A robot vacuum needs a duct that gathers filtered air from the back of its dust bin and turns it down into the fan, 1,000,000 a year. With the fan's axis and the top of its inlet port as datum, the port is 30 mm across and has a seal that works at 1.4 mm height; screw posts stand at 25.5 mm to either side and 8 mm behind the axis, 1.5 mm high. The bin's flat rear face is 20.2 mm ahead of the axis, and its windows span 140 × 16 mm, centred 5.5 mm to the left and 11.9 mm up; a seal 1.3 mm thick when squeezed goes between. Ribs overhead leave 23.4 mm, and suction reaches 2,000 Pa.

Wide, low windows have to feed a round port, so the hood is a flat funnel. Its mouth is 147 mm wide outside and 143 × 17.6 mm inside, which clears all the windows. It stands 18.9 mm ahead of the fan's axis and leaves the 1.3 mm for the seal. Over the port the funnel narrows to about 41 mm, which leaves room for the 30 mm eye between its walls.

The top stays 1 mm under the ribs. Suction on about 28 cm² of roof gives 0.0028 × 2,000 = 5.6 N, which 1.8 mm walls of ABS carry without ribs.

The inside only gets smaller from the mouth inward, so one core draws straight out of it. A single slide from below forms the fan's eye and both screw holes. That makes the duct one moulding, with no seam of its own to leak.

The part in CadQuery (millimetres):

```python
"""Fan hood, drawn as it leaves the mould: x is to the left, y up, and z ahead, toward the bin.

The fan's axis stands at x = -24, z = -126, and the top of its inlet port at y = 46.6.
"""

from math import radians, tan
import cadquery as cq

WALL = 1.8
RIB_DRAFT = 0.6
SMALL = 2.2
CLEAR = {SMALL: 2.6}
BIN_X = (-100.3, 63.3)
FILTER = (145, 20, 22)
FAN = (-24, 126)
FAN_EYE_D = 30
HOOD_Y, HOOD_Z, HOOD_LUGS = 107.1, (48, 69), [(-25.5, 8), (25.5, 8)]
FAR = 400

BIN_MIDDLE = sum(BIN_X) / 2

(fx, fy), (z0, z1), half = FAN, HOOD_Z, FILTER[0] / 2 + 1


def funnel(t):
    outline = [
        (BIN_MIDDLE - half + t, -HOOD_Y),
        (BIN_MIDDLE + half - t, -HOOD_Y),
        (BIN_MIDDLE + half - t - 0.1, -(HOOD_Y + 5 - t)),
        (fx + 20.5 - t, -(fy - t)),
        (fx + 19.5 - t, -(fy + 19 - t)),
        (fx - 19.5 + t, -(fy + 19 - t)),
        (fx - 20.5 + t, -(fy - t)),
        (BIN_MIDDLE - half + t + 0.1, -(HOOD_Y + 5 - t)),
    ]
    # floor and roof lean toward each other, away from the mouth
    low, high, back = z0 - 0.2 + t, z1 - t, fy + 25
    lean = (back - HOOD_Y) * tan(radians(RIB_DRAFT))
    side = (
        cq.Workplane("YZ")
        .polyline([(low, -HOOD_Y), (high, -HOOD_Y), (high - lean, -back), (low + lean, -back)])
        .close()
        .extrude(FAR, both=True)
    )
    return cq.Workplane("XZ").polyline(outline).close().extrude(-100).intersect(side)


hood = funnel(0)

# screw lugs beside the fan
lug_y0, lug_y1 = z0 - 0.1, z0 + 0.3 + WALL
lug_front, lug_back = -HOOD_Y - 8, -fy - HOOD_LUGS[0][1] - 3.5
for x, _ in HOOD_LUGS:
    lug = (
        cq.Workplane("XY", origin=(fx + x * (0.6 + 1.14) / 2, (lug_y0 + lug_y1) / 2, lug_front))
        .rect(abs(x) * (1.14 - 0.6), lug_y1 - lug_y0)
        .extrude(lug_back - lug_front, taper=RIB_DRAFT)
    )
    hood = hood.union(lug)

hood = hood.cut(funnel(WALL))

# the fan's eye and the lugs' screw holes
ports = (
    cq.Workplane("XZ", origin=(fx, z0 - 6, -fy))
    .circle(FAN_EYE_D / 2)
    .pushPoints([(x, -y) for x, y in HOOD_LUGS])
    .circle(CLEAR[SMALL] / 2)
    .extrude(-8.4)
)

result = hood.cut(ports)
```
